Hold at least 40 sample vials, 12 x 32 mm, upright in an autosampler's sliding tray. Users lift the rack out to clean it.

Datum: the needle's swing axis, heights from the tray floor on which the vials stand. The needle swings on a radius of 145 mm. The tray slides along y and can stop anywhere from 14 back to 86 forward; one stop should serve a whole row.

The floor is a raised island, ±70.7 wide, from y -169.7 back to an arc through (±70.7, -83.4) and (0, -96.3). Round it runs a ledge, 7 lower, for the rack; it is broken over x ±46 at front and back. The tray's walls leave x ±73.6 and y from -172.6; its back edge runs in an arc through (±76, -76) and (0, -90.5).

A fixed hump passes beneath during travel. Clear an arch of radius 182 whose crown is at -2.8, on x 0. The needle guide passes at 37. Volume: 1,000 a year.

Every vial in a row must meet the needle at one tray stop, so each row is an arc of radius 145 mm, not a line. Five such rows 13.5 mm apart, with columns at 14 mm, give 48 holes. The two ends of the rear row are left out: there under 1 mm would remain to the edge.

I mould it in ABS as an open-bottomed box, 146 mm wide, with 2 mm walls, a 3 mm top and 1° of draft. The holes are 12.1 mm. They hold each vial 12 to 15 mm above its base and leave 17 mm to grip.

The holes are cut 4.1 mm deep from the top face, so that all 48 take a vial. The rear row's end holes, at x ±49, touch the rear wall's inner face, where a 1 mm round runs under the top. Cut 3.1 mm deep, just through the top, they would keep 0.5 mm of that round. That would leave 11.6 mm for a 12 mm vial. The deeper cut takes the round away there.

The rim drops 7 mm round the island, which locates the rack with no fastener. Its edge is chamfered 0.6 mm to find the ledge. Front and rear walls are arched in the middle, up to 4.2 mm, to pass over the hump.

The part in build123d (millimetres):

```python
"""Vial rack. The origin is on the swing axis; the tray floor, from which the brief counts heights, lies at z = 89."""

from functools import cache
from math import radians, sqrt, tan
from build123d import *

ADD, CUT, KEEP = Mode.ADD, Mode.SUBTRACT, Mode.INTERSECT
WALL, DRAFT = 3.0, 1.0  # the rack takes this draft, but its own wall, VIAL_RACK_WALL
CORNER_R = WALL / 2  # of inside corners, where hollow is given no other
REACH = 145
BASE_H = 66
CREST = (80, 84.5, -190)  # half width, height, back
TRAY_LEDGE = 82
VIAL_RACK_PLAN, VIAL_RACK_TOP, VIAL_RACK_WALL, VIAL_RACK_LEAD = [(73, -172, 5), (73, -80, 5), ("arc", 0, -94)], 104, 2, 0.6
VIAL_ROWS, VIAL_COLUMNS = [-14 + 13.5 * k for k in range(5)], [-63 + 14 * k for k in range(10)]
VIAL_HOLES = [(a, row - sqrt(REACH ** 2 - a * a)) for row in VIAL_ROWS for a in VIAL_COLUMNS if row < VIAL_ROWS[-1] or abs(a) < 60]


def slab(x0, x1, y0, y1, z0, z1, mode=ADD):
    with Locations(((x0 + x1) / 2, (y0 + y1) / 2, (z0 + z1) / 2)):
        Box(abs(x1 - x0), abs(y1 - y0), abs(z1 - z0), mode=mode)


def rods(places, d, z0, z1, mode=ADD):
    """A cylinder along each place's z."""
    with Locations(*[p * Pos(0, 0, (z0 + z1) / 2) for p in places]):
        Cylinder(d / 2, abs(z1 - z0), mode=mode)


def holes(places, d, depth=8, start=-1):
    """Through holes under each place, from start to depth."""
    rods(places, d, -start, -depth, CUT)


def outline(points, inset=0.0):
    """A sketch from corners (x, y) or (x, y, radius); ("arc", x, y) lies on an arc between its neighbours."""
    points = list(points)
    points = points[1:] + points[:1] if points[0][0] == "arc" else points
    with BuildSketch() as sketch:
        with BuildLine():
            for a, b, c in zip(points, points[1:] + points[:1], points[2:] + points[:2]):
                if b[0] == "arc":
                    ThreePointArc(a[:2], b[1:], c[:2])
                elif a[0] != "arc":
                    Line(a[:2], b[:2])
        make_face()
        for x, y, r in (p for p in points if len(p) == 3 and p[0] != "arc"):
            fillet(sketch.vertices().sort_by_distance((x, y, 0))[0], r)
        if inset:
            offset(amount=-inset, kind=Kind.INTERSECTION, mode=Mode.REPLACE)
    face = sketch.sketch.faces()[0]
    return face if face.normal_at().Z > 0 else -face


def mirrored(half, about="y"):
    """A whole outline from one half; points on the axis stand once."""
    k = 0 if about == "y" else 1
    flip = lambda p: tuple(-v if i == k + (p[0] == "arc") else v for i, v in enumerate(p))
    return list(half) + [flip(p) for p in half[::-1] if p[k + (p[0] == "arc")] != 0]


def prism(plane, points, a, b, mode=ADD, inset=0.0):
    """An outline on a plane, extruded from a to b along the plane's normal."""
    extrude(plane.offset(a) * outline(points, inset), b - a, dir=plane.z_dir, mode=mode)


def drafted(plane, points, a, b, inset=0.0, draft=DRAFT, mode=ADD, datum=None):
    """An outline that is true at datum and leans in from a toward b."""
    lean = lambda h: inset + (h - (a if datum is None else datum)) * (1 if b > a else -1) * tan(radians(draft))
    loft([plane.offset(h) * outline(points, lean(h)) for h in (a, b)], ruled=True, mode=mode)


def level_edges(part, z):
    return part.edges().filter_by(Plane.XY).filter_by_position(Axis.Z, z - 0.01, z + 0.01)


def hollow(*rooms, r=CORNER_R):
    """Cores a moulding out, and leaves its inside corners round. The rooms run past its rim."""
    for room in rooms:
        add(room.fillet(r, room.edges()), mode=CUT)


FRONT = Plane.XZ  # its normal is -y


def crest_arch(more=0.0):
    half, top, _ = CREST
    return [(-half, 40), (half, 40), (half, BASE_H + more), ("arc", 0, top + more), (-half, BASE_H + more)]


@cache
def tray_arch():
    """Room for the fixed hump, sized by CREST, that the tray passes over."""
    with BuildPart() as arch:
        prism(FRONT, crest_arch(1.7), 60, 200)
        slab(-79.8, 79.8, -210, -50, 30, 100, KEEP)
    return arch.part


@cache
def vial_rack_body(wall=0.0):
    with BuildPart() as body:
        drafted(Plane.XY, mirrored(VIAL_RACK_PLAN), TRAY_LEDGE - 2 * bool(wall), VIAL_RACK_TOP - 1.5 * wall, wall, datum=TRAY_LEDGE)
    return body.part


with BuildPart() as rack:
    add(vial_rack_body())
    hollow(vial_rack_body(VIAL_RACK_WALL), r=VIAL_RACK_WALL / 2)
    chamfer(level_edges(rack, TRAY_LEDGE), VIAL_RACK_LEAD)
    add(tray_arch(), mode=CUT)
    holes([Pos(a, y, VIAL_RACK_TOP) for a, y in VIAL_HOLES], 12.1, 4.1)  # through the top and the round under it

result = rack.part
```
